This part closes the underside of a camera head, outdoors, and carries two window rings. 60 are needed a year.

Datum: the lens axis and the head housing's lower edge; y aft.
- Housing: 2.5 mm wall; outline a 37 mm radius round the lens axis, joined to a 28 mm radius round a rangefinder axis at y 57. It has M3 threads at (±23.5, 28), opening downward.
- The lens ends 9 mm below the edge.
- Lens window ring: 64 mm outside, 42 mm bore, three M3 on a 56 mm circle, one of them aft.
- Rangefinder's ring: 46 mm outside, 22 mm bore, two M3 on a 37 mm circle, side by side.
- Each ring holds a glass window on an O-ring, flush with the ring's upper face: 48 mm across for the lens, 28 mm for the rangefinder. This part keeps the glass in.
- A lamp board, 64 mm across, and the rangefinder lie inside, behind the rings, and share their screws.
- A foam tape seals the joint to the housing; leave it 0.5 mm.
- Remove it to reach lens and lamp.

I make it a shallow tray of sintered nylon, painted, with a 3.5 mm floor that lies 13 mm below the housing's edge. That leaves the lens just inside, close to its window.

The floor is clamped between the rings outside and the lamp board and rangefinder inside, so one set of screws holds each pair. Recesses 1 mm deep centre the rings with 0.2 mm of play all round. Between the two recesses 1.6 mm of floor remains. The openings are 44 and 24 mm, wider than the rings' bores, so the rim cuts off neither light nor view. They are 4 mm narrower than the windows, so the floor keeps the glass on its O-rings.

Screwed on dry, the rings would let water creep under them to their screw holes. So each ring is fitted on a thin bead of neutral silicone, laid in its recess outside the screws, where the lens ring has 2.3 mm of land beyond the holes and the rangefinder's 2.8 mm. The rings stay on the rim when it comes off to reach lens and lamp; a ring that is itself taken off needs a fresh bead.

A lap, 1.2 mm thick, enters the housing by 3 mm with 0.4 mm of play and aligns the outlines. The shoulder beside it stops 0.5 mm short, for the tape. Two bosses do touch the housing, so the screws can't crush the tape.

The outside tapers in by 1.5 mm toward the bottom. The two bosses are 6.6 mm across, which keeps them 0.1 mm inside that taper just above the floor; at 7.2 mm they would stand out of it by 0.2 mm.

CAD program (build123d, mm):

```python
"""Head rim. The lens axis is at x = 0, y = -260, and the housing's lower edge at z = 291; z is up."""

import math
from build123d import *

WALL = 2.5
SEAM_GAP = 0.5
LAP_PLAY = 0.4
M3_CLEAR = 3.4
HEAD_Y = -260
HEAD_R = 37
HEAD_SEAM = 291
HEAD_BOTTOM = 278
LOBE_Y = -203
LOBE_R = 28
RIM_TAPER = 1.5
WAIST_R = 6
RIM_FLOOR, RIM_BOSS_D, RIM_SCREWS = 3.5, 6.6, [(23.5, -232), (-23.5, -232)]  # wider bosses would stand out of the taper
RING_SUNK = 1
LENS_RING, RANGE_RING = (HEAD_Y, 64, 48, 2.5, 56, 3, 90), (LOBE_Y, 46, 28, 0, 37, 2, 0)


def prism(sketch, low, high):
    return extrude(Pos(0, 0, low) * sketch, amount=high - low, dir=(0, 0, 1), mode=Mode.PRIVATE)


def head_plan(inset=0.0):
    """The housing's outline seen from below."""
    with BuildSketch() as outline:
        with Locations(Location((0, HEAD_Y), 90)):
            Circle(HEAD_R - inset)
        with Locations((0, (HEAD_Y + LOBE_Y) / 2)):
            SlotCenterToCenter(LOBE_Y - HEAD_Y, 2 * (LOBE_R - inset), rotation=90)
        fillet(outline.vertices().filter_by(lambda v: HEAD_Y < v.Y < LOBE_Y - 1), WAIST_R + inset)
    return outline.sketch


def stud(place, d, low, high):
    """A cylinder along a plane's z, from low to high."""
    return Solid.make_cylinder(d / 2, high - low, place.offset(low))


def upright(x, y, z=0.0):
    return Plane((x, y, z))


def ring_screws(ring, turn=0):
    """Where an aperture ring's screws stand, from its axis."""
    *_, circle, count, first = ring
    return [(circle / 2 * math.cos(a), circle / 2 * math.sin(a)) for a in (math.radians(first + turn + 360 * k / count) for k in range(count))]


floor, top = HEAD_BOTTOM + RIM_FLOOR, HEAD_SEAM - SEAM_GAP
with BuildPart() as rim:
    for z, inset in ((HEAD_BOTTOM, RIM_TAPER), (top, 0)):
        with BuildSketch(Plane.XY.offset(z)):
            add(head_plan(inset))
    loft(ruled=True)
    add(prism(head_plan(WALL + LAP_PLAY), top, HEAD_SEAM + 3))  # the lap that enters the housing
    add(prism(head_plan(WALL + LAP_PLAY + 1.2), floor, HEAD_SEAM + 3), mode=Mode.SUBTRACT)
    add([stud(upright(x, y), 10, top, HEAD_SEAM + 3) for x, y in RIM_SCREWS], mode=Mode.SUBTRACT)
    add([stud(upright(x, y), RIM_BOSS_D, floor, HEAD_SEAM) for x, y in RIM_SCREWS])
    add([stud(upright(x, y), M3_CLEAR, HEAD_BOTTOM, HEAD_SEAM) for x, y in RIM_SCREWS], mode=Mode.SUBTRACT)
    for ring in (LENS_RING, RANGE_RING):
        y, outside, window, *_ = ring
        add(stud(upright(0, y), outside + 0.4, HEAD_BOTTOM, HEAD_BOTTOM + RING_SUNK), mode=Mode.SUBTRACT)  # the ring lies here on a bead of silicone, outside its screws
        add(stud(upright(0, y), window - 4, HEAD_BOTTOM, floor), mode=Mode.SUBTRACT)
        add([stud(upright(u, y + v), M3_CLEAR, HEAD_BOTTOM, floor) for u, v in ring_screws(ring)], mode=Mode.SUBTRACT)

result = rim.part
```
